200 a year: the back rail of a low side table, joining the two rear legs and holding the rear edge of the table top.

Measure from the middle of the rail's length, in the legs' middle plane, at the table surface. The rail finishes flush with that surface.

- The legs' faces are 212.5 mm to either side. Each has a mortise, 8 x 28 mm with round ends, 24 mm deep, centred 24 mm down and 5 mm outboard. A second rail enters each leg at right angles, and the tenons share the space up to the 45° diagonal through the leg's centre, 227.5 mm out.
- The top's edge stands 12.5 mm inboard and should show a 0.5 mm dark line. Below the surface it has a glued tongue, 5.9 mm thick, centred 8 mm down, 424 mm long, with its tip 5 mm inboard.

The top may put 200 N on any 100 mm of the rail. A knock at a foot puts 41 Nm on a joint. The back may be seen, among dark 1960s furniture in heated rooms.

The tongue is only 1 mm shorter than the space between the legs, so a stopped groove with round ends would foul it. I run the groove from end to end; the legs cover both openings.

The rail is 24 x 40 mm. Half its thickness puts the inner face 12 mm inboard and gives the 0.5 mm line. The groove is 6 mm high and 8 mm deep, which leaves 1 mm beyond the tongue's tip, so the tip never bottoms and the line stays even. The top's 200 N rests on the 29 mm of solid wood below the groove.

Tenons of 7.9 x 27.9 mm stand 5 mm outboard, clear of the groove, with mitred tips that stop short of the neighbouring tenon. At 41 Nm they bend at about 47 MPa, roughly 40 % of what rosewood bears.

Solid rosewood suits the surroundings. The rail is sawn from planed stock, tenoned and grooved on the router, then oiled everywhere but on the glue faces.

The model, in CadQuery:

```python
"""Rear rail."""

import cadquery as cq

WIDTH = 485
LEG = 30
RAIL_T, RAIL_H, RAIL_R = 24, 40, 1
CORNER = (WIDTH - LEG) / 2  # middle of the table to the middle of a leg or rail
SHOULDER = CORNER - LEG / 2
MORTISE_W, MORTISE_H = 8, 28
MORTISE_DROP = 24  # top of the frame to the middle of the mortise
OUTBOARD = 5  # the joint lies this far outside the middle of leg and rail, which lengthens the tenon
GLUE_PLAY, MITRE_GAP = 0.1, 0.5
TENON_W, TENON_H = MORTISE_W - GLUE_PLAY, MORTISE_H - GLUE_PLAY
TENON_END = CORNER - MITRE_GAP  # where the mitre crosses the rail's centre line
GROOVE_W, GROOVE_DEPTH, GROOVE_DROP = 6, 8, 8
INNER_FACE = cq.Workplane("XZ", origin=(0, RAIL_T / 2, 0))  # of a rail, looking into the wood


def rail():
    """Lies along x under its origin; the inner face is +y."""
    bar = (
        cq.Workplane("XY", origin=(0, 0, -RAIL_H / 2))
        .box(2 * SHOULDER, RAIL_T, RAIL_H)
        .edges("|X")
        .fillet(RAIL_R)
    )
    half = RAIL_T / 2
    mitred = (
        cq.Workplane("XY")
        .polyline([
            (-TENON_END - half, -half),
            (TENON_END + half, -half),
            (TENON_END - half, half),
            (-TENON_END + half, half),
        ])
        .close()
        .extrude(-RAIL_H)
    )
    tenons = (
        cq.Workplane("YZ")
        .center(-OUTBOARD, -MORTISE_DROP)
        .slot2D(TENON_H, TENON_W, 90)
        .extrude(WIDTH / 2, both=True)
        .intersect(mitred)
    )
    return bar.union(tenons)


groove = INNER_FACE.center(0, -GROOVE_DROP).rect(WIDTH, GROOVE_W).extrude(GROOVE_DEPTH)
rear = rail().cut(groove)

result = rear
```
